An actuator's motor drives its gearbox through this pinion, at 4,280 rpm and in both directions. Torque is 0.093 N m at full load and 0.142 N m at the current limit.

Zero is the end of the motor shaft. From there runs a ground Ø3.02 seat, 4.5 mm long, up to a Ø5 shoulder. The mating wheel is sintered steel with 36 teeth, module 0.5, 20° and a profile shift of -0.4. It spans 0.3 to 3.8 mm, may float 0.2 mm either way, and its axis is 12 mm from the motor's. The stage reduces 3:1.

The pinion goes onto the shaft before the motor is closed, and then has to pass through a Ø9 hole. There is no room for a key or a set screw. It runs in grease; 20,000 a year.

A 3:1 stage against 36 teeth means 12 teeth. Cut to standard form these would be undercut at the root, so the profile is shifted +0.4. That matches the wheel's -0.4 and keeps the 12 mm centres.

The tips come to Ø7.3, which passes the Ø9 hole. The roots are Ø5.15, leaving about 1.1 mm of steel over the Ø3 bore. There is nothing to spare for a key, so the pinion is pressed on with 0.02 mm of interference. It uses the whole 4.5 mm seat, for grip and to cover the wheel as it floats.

At 0.142 N m the tooth force is only 47 N. Wear matters more, since this is the fastest gear and each tooth meets the wheel three times as often as the wheel's own. It is therefore hobbed from a turned 16MnCr5 blank, case-hardened, and ground in the bore for the press fit.

The model, in build123d:

```python
"""Motor pinion."""

from math import acos, cos, degrees, pi, radians, sin, tan
from build123d import *

def polar(radius, angle, about=(0, 0)):
    return (about[0] + radius * cos(radians(angle)), about[1] + radius * sin(radians(angle)))


STAGE_1 = (0.5, 12, 36, 3.5)
PRESSURE_ANGLE, SHIFT, BACKLASH = 20, 0.4, 0.05
PINION_ADDENDUM = 0.9
MOTOR_PINION_L, MOTOR_PINION_BORE = 4.5, 3


def rounds(points, d, start, end, draft=0):
    """Round bosses or holes, d across at the start."""
    with BuildPart() as part:
        with Locations(*[Pos(x, y, start) * Rot(180 * (end < start), 0, 0) for x, y in points]):
            height = abs(end - start)
            if draft:
                Cone(d / 2, d / 2 - height * tan(radians(draft)), height, align=(Align.CENTER, Align.CENTER, Align.MIN))
            else:
                Cylinder(d / 2, height, align=(Align.CENTER, Align.CENTER, Align.MIN))
    return part.part


CENTRE = [(0, 0)]


def gear_outline(stage, pinion):
    """Involute teeth with the first on +x; pinions are shifted outward and wheels inward."""
    module, teeth = stage[0], stage[1] if pinion else stage[2]
    shift, addendum = (SHIFT, PINION_ADDENDUM) if pinion else (-SHIFT, 1)
    pitch, pressure = module * teeth / 2, radians(PRESSURE_ANGLE)
    base, tip, root = pitch * cos(pressure), pitch + module * (addendum + shift), pitch + module * (shift - 1.25)
    thickness = module * (pi / 2 + 2 * shift * tan(pressure)) - BACKLASH

    def half_angle(radius):
        angle = acos(min(base / radius, 1))
        return degrees(thickness / (2 * pitch) + tan(pressure) - pressure - tan(angle) + angle)

    foot = root + 0.2 * module
    radii = [foot + (tip - foot) * k / 4 for k in range(5)]
    with BuildSketch() as sketch:
        with BuildLine():
            for tooth in range(teeth):
                middle, step = 360 * tooth / teeth, 360 / teeth
                rise = Spline(*[polar(r, middle - half_angle(r)) for r in radii])
                fall = Spline(*[polar(r, middle + half_angle(r)) for r in reversed(radii)])
                ThreePointArc(rise @ 1, polar(tip, middle), fall @ 0)
                ThreePointArc(fall @ 1, polar(root, middle + step / 2), polar(foot, middle + step - half_angle(foot)))
        make_face()
    return sketch.sketch


with BuildPart() as part:
    extrude(gear_outline(STAGE_1, pinion=True), MOTOR_PINION_L)
    add(rounds(CENTRE, MOTOR_PINION_BORE, 0, MOTOR_PINION_L), mode=Mode.SUBTRACT)

result = part.part
```
